The upper run of a rubber track sags between its end wheels and needs support. The belt moves at up to 13.4 m/min in both directions, in dust and wet.

Three steel box sections lie under the run, centred 480 and 215 mm ahead of the machine's middle and 430 mm behind it. Each has a central M6 thread through its 6 mm top wall. The belt's inner face is 42.3 mm above those tops.

Steel clips, 63.5 mm apart, stand 2 mm proud of that face along the belt's centre. On either side hang guide lugs, 12 mm deep, with 24 mm between the two rows. The end wheels leave room from 554 mm ahead of the middle to 538 mm behind it. Your part carries only the belt's weight. Please plan for 120 a year.

Steel clips will slide on this rail without lubrication, so I use polyethylene of the ultra-high-molecular grade, sawn to shape.

The rail runs under the clips, between the lugs. A width of 20 mm leaves 2 mm to each row. A height of 40 mm puts its top 0.3 mm below the clips, so a taut belt passes free and a sagging one settles on it. It is 1,060 mm long, and both ends have 45 degree ramps because the belt runs both ways.

Each of the three fixing holes has a counterbore 14 mm wide and 36 mm deep. That leaves 4 mm of plastic under a washer, so a short M6 screw reaches the box section and its head stays far below the running face.

Polyethylene grows by some 0.2 mm per metre and degree, so 20 degrees of warming add 2.6 mm between the middle and rear screws, 645 mm apart. The steel follows by only 0.15 mm and round 6.6 mm holes would give 0.6 mm at most, so the rail would bow sideways into the lugs. The front and rear holes are therefore lengthwise slots of 6.6 x 14 mm, with counterbores 22 mm long. That gives 4 mm each way, enough for 30 degrees. The middle hole is round, and the screws in the slots are only nipped up, with threadlocker, so that the rail can slide.

The part in build123d (millimetres):

```python
"""Upper guide strip."""

import math
from build123d import *

BULKHEADS_Y = (-215, 430)
OUTRIGGERS_Y = (-480, *BULKHEADS_Y)
STRIP_RAMP = 45
STRIP_WEAR, STRIP_SINK_D = 6, 17  # only for a strip with countersunk screws; not used here
SLIDER_W, SLIDER_H, SLIDER_FROM, SLIDER_TO = 20, 40, -535, 525  # upper strip
STRIP_SEAT = 4
STRIP_CBORE = 14
SLOT_L, SLOT_CBORE_L = 14, 22  # front and rear holes and their counterbores, along the rail
THREAD = {3: (0.5, 2.5, 3.4), 5: (0.8, 4.2, 5.5), 6: (1, 5, 6.6), 8: (1.25, 6.8, 9), 10: (1.5, 8.5, 11), 12: (1.75, 10.2, 13.5)}
CSK = 2.24  # ISO 10642 head, in diameters


def clear(d):
    """Radius of the clearance hole for a screw."""
    return THREAD[d][2] / 2


width = SLIDER_W
height = SLIDER_H
start = SLIDER_FROM
end = SLIDER_TO
front, middle, rear = OUTRIGGERS_Y
screws, slots = [middle], [front, rear]  # the plastic grows and shrinks from its round middle hole
countersunk = False

ramp = height * math.tan(math.radians(STRIP_RAMP))
with BuildPart() as strip:
    with BuildSketch(Plane.YZ):
        Polygon((start, 0), (end, 0), (end - ramp, height), (start + ramp, height), align=None)
    extrude(amount=width / 2, both=True)
    with Locations(*[(0, y, height) for y in screws]):
        if countersunk:
            Hole(STRIP_SINK_D / 2, STRIP_WEAR)
            with Locations((0, 0, -STRIP_WEAR)):
                CounterSinkHole(clear(6), CSK * 6 / 2, counter_sink_angle=90)
        else:
            CounterBoreHole(clear(6), STRIP_CBORE / 2, height - STRIP_SEAT)
    for level, slot_l, slot_w in ((0, SLOT_L, 2 * clear(6)), (STRIP_SEAT, SLOT_CBORE_L, STRIP_CBORE)):
        with BuildSketch(Plane.XY.offset(level)):
            with Locations(*[(0, y) for y in slots]):
                SlotOverall(slot_l, slot_w, rotation=90)
        extrude(amount=height, mode=Mode.SUBTRACT)

result = strip.part
```
